Two plastic deck covers of a field robot meet end to end, and their edges need a support that holds both down at the seam. Take x outward from the machine's centre plane, y along it from the seam, z up from the ground, in mm. The covers' underside passes through x 560, z 1,582 and falls 6.7° outward. One M6 screw per cover comes from above at x 614, y ±60; there is no reach from below. The only structure nearby is an upright 4 mm steel partition with its outer face at x 539 and its top at z 1,572. A rubber seal grips that top edge down to z 1,563 and out to x 541. Someone may lean on the seam with 300 N. The place is damp, and 120 are needed a year.

The support has to reach out from the partition without touching the seal on its top edge. I fold it from 3 mm S355 with two bends: a 36 mm foot welded to the partition, a slanting middle, and a top flange that lies along the covers' 6.7° slope. The foot ends at z 1,556, which is 7 mm below the seal, and the slant leads the metal away from it.

The bracket is 160 mm long, so one piece carries both screws and keeps the two covers level with each other. Leaned on at the flange's outer edge, x 632, it sees 300 N × 93 mm / 240 mm³ = 116 MPa at the foot, a third of the steel's yield strength of 355 MPa.

A 3 mm flange is too thin for a good M6 thread, and a loose nut can't be reached. The two holes are countersunk for blind rivet nuts, which sit flush under the covers.

CAD program (build123d, mm):

```python
"""Seam bracket. On the partition (SPINE), under the seam of the two top covers.
x: outward from the machine's centre plane; y: up from the ground; z: along the machine, from the seam."""

import math
from build123d import *

SKIN = 3
POD_IN = 268
DECK_Z = 1585
FLANK_X = 772
SKIRT_X = 750
POD_SECTION = [(POD_IN, 740), (SKIRT_X, 740), (SKIRT_X, 1075, 900), (FLANK_X, 1330, 900), (FLANK_X, 1560, 105), (560, DECK_Z, 300), (288, DECK_Z, 40), (POD_IN, 1528)]
SEAM_SCREW = (55, 60)
RIVET_HOLE = 9
RIVET_HEAD = 11
SPINE_X = 535
SPINE_T = 4


def moved_left(corners, distance, closed):
    """Corners (u, v) or (u, v, radius) of the path that runs parallel, so far to the left."""
    points, out = [Vector(*c[:2]) for c in corners], []
    for k, point in enumerate(points):
        before, after = (point - points[k - 1]).normalized(), (points[(k + 1) % len(points)] - point).normalized()
        if not closed:
            before, after = after if k == 0 else before, before if k == len(points) - 1 else after
        new = point + Vector(0, 0, 1).cross(before + after) * distance / (1 + before.dot(after))
        out.append((new.X, new.Y, *[r - distance * math.copysign(1, before.cross(after).Z) for r in corners[k][2:]]))
    return out


def outline(corners, inset=0):
    """A face from corners (u, v) or (u, v, radius)."""
    area = sum(a[0] * b[1] - b[0] * a[1] for a, b in zip(corners, corners[1:] + corners[:1]))
    corners = moved_left(corners if area > 0 else corners[::-1], inset, True)
    face = Face(Wire.make_polygon([c[:2] for c in corners]))
    for corner in corners:
        if len(corner) > 2:
            face = face.fillet_2d(corner[2], [face.vertices().sort_by_distance((*corner[:2], 0))[0]])
    return face


def bent_section(path, thickness, radius):
    """The section of a bent sheet. The path is one of its faces; the metal lies to the left of it."""
    turns = [(b[0] - a[0]) * (c[1] - b[1]) - (b[1] - a[1]) * (c[0] - b[0]) for a, b, c in zip(path, path[1:], path[2:])]
    near = [path[0], *[(*p, radius + thickness * (turn > 0)) for p, turn in zip(path[1:], turns)], path[-1]]
    return outline(near + moved_left(near, thickness, False)[::-1])


def turned(profile):
    """A solid of revolution about z from corners (diameter, z)."""
    with BuildPart() as part:
        with BuildSketch(Plane.XZ):
            add(outline([(c[0] / 2, *c[1:]) for c in profile]))
        revolve(axis=Axis.Z)
    return part.part


def rivet_holes(points, into):
    """Cutters for the countersunk holes of rivet nuts."""
    hole = turned([(0, 0), (RIVET_HEAD, 0), (RIVET_HOLE, (RIVET_HEAD - RIVET_HOLE) / 2), (RIVET_HOLE, 5), (0, 5)])
    return [Plane(origin=p, z_dir=into) * hole for p in points]


def on_deck(down, y, lift):
    """On the covers' outer slope, 'lift' above their underside. Only here, y runs along the machine and z up."""
    (x1, z1, _), (x0, z0, _) = POD_SECTION[4:6]
    return Pos(x0, y, z0) * Rot(0, math.degrees(math.atan2(z0 - z1, x1 - x0)), 0) * Pos(down, 0, lift - SKIN)


spot, face = lambda down: tuple(on_deck(down, 0, 0).position)[::2], SPINE_X + SPINE_T
way = Plane(on_deck(0, 0, 0)).z_dir
with BuildPart() as bracket:
    extrude(bent_section([spot(SEAM_SCREW[0] + 18), spot(24), (face, 1556), (face, 1520)], 3, 4), amount=SEAM_SCREW[1] + 20, both=True)
    add(rivet_holes([(*spot(SEAM_SCREW[0]), side * SEAM_SCREW[1]) for side in (-1, 1)], (-way.X, -way.Z, 0)), mode=Mode.SUBTRACT)

result = bracket.part
```
